Design the fixed axle of an intermediate gear in a lathe turret's gearbox. Measured from a flat seat in the iron housing: a bore of 30 mm goes 30 mm deep into the housing; on the other side, the inner ring of the gear's bearing (3206, bore 30, width 23.8) must sit between 10 and 34 mm; at 34 mm the lid begins, with a boss of 37 mm that bears on the ring and a blind bore of 30 mm, 30 mm deep. The lid goes on last and must come off again for service. When the turret starts at full torque, the two neighbouring gears together push the bearing sideways with 5.3 kN. Everything runs in oil. 120 pieces a year.

With 5.3 kN on it, the axle should be held at both ends, or the gear would lean out of mesh. So it runs from the housing through the bearing into the lid, 90 mm long, and stops 2 mm short of the floor of each bore.

Treated as a beam from seat to lid, 34 mm, with the load 12 mm from the lid, it sees 41 N m. On a 30 mm section that is 16 MPa. Until the pin has taken up its 0.01 mm of play in the lid, the housing alone holds it: at worst 5.3 kN x 22 mm = 117 N m, or 44 MPa. So plain C45 is ample and stiffness comes free with the bearing's bore.

A collar of 38 mm, 10.2 mm wide, sits on the housing's seat and sets the bearing's place; the lid's boss closes on the ring from the other side. The odd 0.2 mm is there because a 3206 is 23.8 mm wide, not 24: with a collar of 10 mm the boss would stop 0.2 mm short of the ring. The housing end is 30.04 mm for a press fit. The rest is 29.98 mm, so that bearing and lid slide on and off. Both ends taper over their last 2 mm to find their bores. It is turned from bar, and the seats are ground. The wheel can't cut a sharp corner at the collar, and what it leaves there would keep the collar off the housing's seat: so there is an undercut 2.5 mm wide and 0.3 mm deep on each side of the collar. At the housing's seat that leaves 29.4 mm, and the housing grips the pin only from 2.5 mm deeper: 5.3 kN x 24.5 mm = 130 N m, so the 44 MPa become 52; even three times that in the groove's corner, 156 MPa, is no trouble for C45.

CAD program (FreeCAD, mm):

```python
"""Idler pin, along z. The housing's seat is at z = -50, and the lid lies toward -z."""

import FreeCAD as App
import Part
from FreeCAD import Vector

PIN_SEAT_Z = -50
IDLER_BEARING_Z, IDLER_BEARING = -84, (30, 62, 23.8)  # 3206
UNDERCUT_W, UNDERCUT_DEPTH = 2.5, 0.3  # on each side of the collar, where the grinding wheel runs out


def turned(points):
    """Corners (r, z) revolved about z."""
    corners = [Vector(x, 0, z) for x, z in points]
    face = Part.Face(Part.makePolygon(corners + corners[:1]))
    return face.revolve(Vector(0, 0, 0), Vector(0, 0, 1), 360)


r, collar, end, top = IDLER_BEARING[0] / 2, IDLER_BEARING_Z + IDLER_BEARING[2], IDLER_BEARING_Z - 28, PIN_SEAT_Z + 28
pin = turned([(0, end), (r - 1, end), (r - 0.01, end + 2), (r - 0.01, collar - UNDERCUT_W), (r - 0.01 - UNDERCUT_DEPTH, collar - UNDERCUT_W), (r - 0.01 - UNDERCUT_DEPTH, collar), (19, collar),
              (19, PIN_SEAT_Z), (r + 0.02 - UNDERCUT_DEPTH, PIN_SEAT_Z), (r + 0.02 - UNDERCUT_DEPTH, PIN_SEAT_Z + UNDERCUT_W), (r + 0.02, PIN_SEAT_Z + UNDERCUT_W), (r + 0.02, top - 2), (r - 0.5, top), (0, top)])

result = pin
Part.show(result)
```
